- Job: the middle body of a 116 mm square servomotor. It holds the stator, carries its heat outside and joins the two end castings.
- Datum: rear joint face, with distances forward along the axis. The front joint is at 113 mm. Other lengths will follow.
- Stator: steel stack of 106.16 mm diameter, from 21 to 81 mm, put in from the rear. Peak torque is 16 N m. A notch 4.1 mm wide, with its floor at radius 51 mm, faces straight down. Epoxy is poured round both stack ends.
- End castings: O-ringed spigots 6.5 mm long, 110 mm diameter at the rear and 104 mm at the front. Four M5 screws at each end, 50.6 mm to each side and 32.3 mm above and below the axis.
- A 3 mm dowel at the rear, 54.4 mm to the right as seen from the front and 21.8 mm up, lets the rear casting go on one way only.
- M8 screws with 15 mm washers must pass outside, 46 mm sideways and 46 mm up or down.
- 10,000 a year.

One section over the whole length, and more lengths to come, call for an extrusion: 6063-T6, sawn to 113 mm. The same die then serves every length.

The bore is extruded at 102.5 mm and turned. It is 106 mm where the stack sits, 0.16 mm under the stack, so the heated housing shrinks on and grips up to about 130 K above room temperature. Ahead of 81 mm it is 104 mm, which leaves a 1 mm shoulder as the stack's stop. A reamed 4 mm hole in the underside takes a dowel into the notch, for torque when the grip fades. A groove 3 mm wide behind the stack fills with resin and locks it endwise.

Round the stack the wall is 5 mm at the flats. Four ribs hold the M5 threads, 18 mm deep. Between rib and flank the corners are cut back to 7.6 mm from each M8 axis, so the washers pass with about 0.1 mm to spare at nominal size. An extruded face can lie a few tenths of a millimetre out, so the drawing must allow rib and flank no error outward here, measured from the turned bore. Small voids lighten the corners.

The part in CadQuery (millimetres):

```python
"""Housing. An extrusion, cut to each of the frame's four lengths; z is 0 at its rear end."""

import math
import cadquery as cq

LEAD_IN = 0.5
TAP_DRILL = {2.5: 2.05, 3: 2.5, 4: 3.3, 5: 4.2, 8: 6.8}
BODY = 116
HALF = BODY / 2
TOP_FLAT, SIDE_FLAT = 33.1, 25.5  # half widths
FLANK_ANGLE, LEDGE_ANGLE = 21, 9
RIB_X, RIB_Y, RIB_ANGLE = 55.5, 35.5, 15  # the rib's outer corner, and the slope of its top; rib and flank leave room for an M8 socket head on its washer, ISO 7092
EDGE_R = 2
SCREW_X = 50.6
SCREW_Y = 32.3
SCREW_D = 5
SCREW_THREAD = 18
DOWEL, DOWEL_D, DOWEL_LENGTH, DOWEL_PROUD = (54.4, 21.8), 3, 8, 2.5  # ISO 2338 m6 in the housing's rear end: the shield goes on one way only
FRONT_SPIGOT_D, REAR_SPIGOT_D, SPIGOT_LENGTH = 104, 110, 6.5
FLANGE_T = 14
HOUSING_LENGTH = 113
EXTRUDED_BORE = 102.5
HOUSING_VOID = [(17, 55.7), (31.5, 55.7), (35.2, 46.2)]  # lightens each corner
LOCK_RING_D, LOCK_RING_W = 107.6, 3  # a groove that the potting fills: it holds the stator endwise
STATOR_PIN_D = 4
STATOR_PIN_LENGTH = 6
STATOR_PIN_IN = 4
SHIELD_Z = -FLANGE_T - HOUSING_LENGTH
SHEET = 0.5
SHEETS = 120
STACK = SHEET * SHEETS
STACK_Z = -46  # the stack's front end; this, STACK_REAR_Z and SHIELD_Z are measured from the flange's mounting face, FLANGE_T ahead of the housing
STACK_REAR_Z = STACK_Z - STACK
STATOR_D = 106
FRONT_POTTING_H = 9


def tan(degrees):
    return math.tan(math.radians(degrees))


def corners(x, y):
    return [(x, y), (-x, y), (-x, -y), (x, -y)]


def all_round(upper):
    """A whole outline from its quarter between +x and +y; a row is x, y and that corner's radius."""
    right = [(x, -y, radius) for x, y, radius in reversed(upper)] + upper
    return right + [(-x, y, radius) for x, y, radius in reversed(right)]


def outline(rows):
    """A sketch through corners (x, y, radius)."""
    points = [(x, y) for x, y, _ in rows]
    face = cq.Sketch().polygon(points + points[:1])
    for x, y, radius in rows:
        face = face.reset().vertices(cq.selectors.NearestToPointSelector((x, y, 0))).fillet(radius)
    return face.reset()


def turned(rows):
    """The solid that a half section of corners (r, z) gives about z."""
    return cq.Workplane("XZ").polyline(rows).close().revolve(360, (0, 0, 0), (0, 1, 0))


def tapped(d, thread, drilled):
    """A blind tapped hole, down from z = 0."""
    return turned([(0, 0), (d / 2, 0), (d / 2, -thread), (TAP_DRILL[d] / 2, -thread), (TAP_DRILL[d] / 2, -drilled), (0, -drilled - TAP_DRILL[d] / 2 * tan(20))])


def reamed(d, depth):
    """A dowel's hole with its lead-in, down from z = 0; the drill goes 1 deeper than the reamer."""
    drill = d / 2 - 0.1
    return turned([(0, 0), (d / 2 + 0.3, 0), (d / 2, -0.3), (d / 2, -depth), (drill, -depth), (drill, -depth - 1), (0, -depth - 1 - drill * tan(20))])


def on_flank(top_flat, x, y, slope):
    """Where the line that rises inward from (x, y) at that slope meets the flank."""
    run = (x - top_flat - (HALF - y) * tan(FLANK_ANGLE)) / (1 - tan(slope) * tan(FLANK_ANGLE))
    return x - run, y + run * tan(slope)


HOUSING_SCREWS = corners(SCREW_X, SCREW_Y)
HOUSING_CORNERS = all_round([
    (HALF, SIDE_FLAT, EDGE_R),
    (RIB_X, SIDE_FLAT + (HALF - RIB_X) * tan(LEDGE_ANGLE), 0.8),
    (RIB_X, RIB_Y, 1.5),
    (*on_flank(TOP_FLAT, RIB_X, RIB_Y, RIB_ANGLE), 3),
    (TOP_FLAT, HALF, EDGE_R),
])
STATOR_SEAT, STATOR_END = STACK_Z - SHIELD_Z, STACK_REAR_Z - SHIELD_Z
LOCK_RING_Z, STATOR_PIN_Z = STATOR_END - FRONT_POTTING_H / 2, STATOR_END + STATOR_PIN_IN
HOUSING_BORE = [(REAR_SPIGOT_D / 2 + LEAD_IN, 0), (REAR_SPIGOT_D / 2, 1.4), (REAR_SPIGOT_D / 2, SPIGOT_LENGTH + 0.5), (STATOR_D / 2 + LEAD_IN, SPIGOT_LENGTH + 0.5), (STATOR_D / 2, SPIGOT_LENGTH + 1.9),
                (STATOR_D / 2, STATOR_SEAT), (FRONT_SPIGOT_D / 2, STATOR_SEAT), (FRONT_SPIGOT_D / 2, HOUSING_LENGTH - 1.4), (FRONT_SPIGOT_D / 2 + LEAD_IN, HOUSING_LENGTH)]

housing_profile = outline(HOUSING_CORNERS).circle(EXTRUDED_BORE / 2, mode="s")
voids = (
    cq.Workplane("XY")
    .placeSketch(outline([(x, y, 1.5) for x, y in HOUSING_VOID]))
    .extrude(HOUSING_LENGTH)
    .mirror("YZ", union=True)
    .mirror("XZ", union=True)
)
screws = cq.Workplane("XY").pushPoints(HOUSING_SCREWS).eachpoint(tapped(SCREW_D, SCREW_THREAD, SCREW_THREAD + 2).val(), True)
lock_ring = cq.Workplane("XY", origin=(0, 0, LOCK_RING_Z)).cylinder(LOCK_RING_W, LOCK_RING_D / 2)
dowel = reamed(DOWEL_D, DOWEL_LENGTH - DOWEL_PROUD).rotate((0, 0, 0), (1, 0, 0), 180).translate((*DOWEL, 0))
stator_pin = reamed(STATOR_PIN_D, STATOR_PIN_LENGTH).rotate((0, 0, 0), (1, 0, 0), 90).translate((0, -HALF, STATOR_PIN_Z))

housing = (
    cq.Workplane("XY")
    .placeSketch(housing_profile)
    .extrude(HOUSING_LENGTH)
    .cut(voids)
    .cut(turned([(0, 0), *HOUSING_BORE, (0, HOUSING_LENGTH)]))
    .cut(screws.rotate((0, 0, 0), (1, 0, 0), 180))
    .cut(screws.translate((0, 0, HOUSING_LENGTH)))
    .cut(lock_ring)
    .cut(dowel)
    .cut(stator_pin)
)

result = housing
```
